Design the block that ties a drone's front leg spring to its fuselage; 48 a year, two per aircraft.

Measure back from the rear face of the gear frame and up from the spring's mid-plane, in mm. The spring is a flat leaf, 56 wide and 12 thick, centred 16 back. It must not be drilled. Rubber pads lie above and below it, 3.6 thick when squeezed, and a cap 24 × 92 closes the joint from below with two M8 screws 74 apart. The frame is notched up to 39. M6 bolts come through it at 73 and 175. At the upper one a 25 square beam lies between frame and block. The belly opening is 27 wide and 95 long, centred on the leaf. Above it a floor lies from 54 to 60, with a slot 26 wide that runs from the frame to 35 back; the block goes in from below, through both.

A hard landing brings 2.3 kN upward, with 0.7 kN of drag at the ground, 322 below.

Everything follows one side view, so I mill it as a profile from 24 mm aluminium plate in one set-up and drill the holes in a jig.

The foot is 92 mm long and reaches under the notched frame. Its slot, 56.4 mm wide and 19.2 mm high, takes leaf and squeezed pads and is open below for the cap. The cap closes hard on the foot, so the slot's height sets the squeeze. Beside the slot 17.8 mm remain each side for M8 threads 24 mm deep, three diameters in aluminium.

Above, a stem 28 mm deep lies on the frame, then slants back into a 9 mm tongue behind the beam. The bolts are 102 mm apart, so drag pulls the lower one with 0.7 × 497 / 102 = 3.4 kN, which an M6 bolt carries. The corners where the foot meets the stem have 7 mm radii.

CAD program (CadQuery, mm):

```python
"""Front gear block."""

import cadquery as cq

CLEAR = {3: 3.4, 4: 4.5, 6: 6.6, 8: 9}
LEAF = (56, 25, 12)
GEAR_Z = 322
BOW_Y = 16
GEAR_SCREWS_Z = ((395, 497), (395, 470))  # front, rear: drag on the feet twists the blocks
FRONT_BLOCK, FRONT_BLOCK_Z = (24, 92, 28, 9), (30, 90)  # wide, deep at foot, stem and tongue; top of foot and stem over the leaf
LEAF_PAD_FITTED = 3.6
LEAF_SCREWS = 74
LEAF_THREAD = 24
LEAF_SLOT, LEAF_SLOT_R = (LEAF[0] + 0.4, LEAF[2] + 2 * LEAF_PAD_FITTED), 4.2
GEAR_BEAM = (25, 3)


def around(middle, size):
    return middle - size / 2, middle + size / 2


GEAR_BEAM_Z = GEAR_SCREWS_Z[0][1]


def make_front_block():
    """x runs back from the frame's rear face and y up from the leaf's mid-plane; z = 0 is the middle of the block's width"""
    (wide, foot, stem, tongue), (shoulder, knee), beam = FRONT_BLOCK, FRONT_BLOCK_Z, GEAR_BEAM[0]
    (front, back), (low, top), sole = around(BOW_Y, foot), around(GEAR_BEAM_Z - GEAR_Z, beam), -LEAF_SLOT[1] / 2

    # The stem lies on the frame, and leaves it for the tongue behind the beam.
    outline = [(front, sole), (back, sole), (back, shoulder), (stem, shoulder), (stem, knee), (beam + tongue, low - 4), (beam + tongue, top), (beam, top),
               (beam, low - 4), (0, knee), (0, shoulder), (front, shoulder)]
    rounded = [cq.Vector(x, y, 0) for x, y in ((stem, shoulder), (0, shoulder), (stem, knee), (beam, low - 4), (front, shoulder), (back, shoulder))]
    block = (
        cq.Workplane("XY", origin=(0, 0, -wide / 2))
        .polyline(outline)
        .close()
        .extrude(wide)
        .edges("|Z")
        .filter(lambda e: any((e.Center() - at).Length < 0.01 for at in rounded))
        .fillet(7)
    )

    leaf_slot = (
        cq.Workplane("XY")
        .box(LEAF_SLOT[0], -3 * sole, wide)
        .edges("|Z")
        .fillet(LEAF_SLOT_R)
        .translate((BOW_Y, sole / 2, 0))
    )
    gear_screws = (
        cq.Workplane("YZ")
        .pushPoints([(z - GEAR_Z, 0) for z in GEAR_SCREWS_Z[0]])
        .circle(CLEAR[6] / 2)
        .extrude(foot)
    )
    leaf_screws = (
        cq.Workplane("XZ", origin=(0, sole, 0))
        .pushPoints([(x, 0) for x in around(BOW_Y, LEAF_SCREWS)])
        .circle(8 / 2)
        .extrude(-LEAF_THREAD)
    )
    return block.cut(leaf_slot).cut(gear_screws).cut(leaf_screws)


result = make_front_block()
```
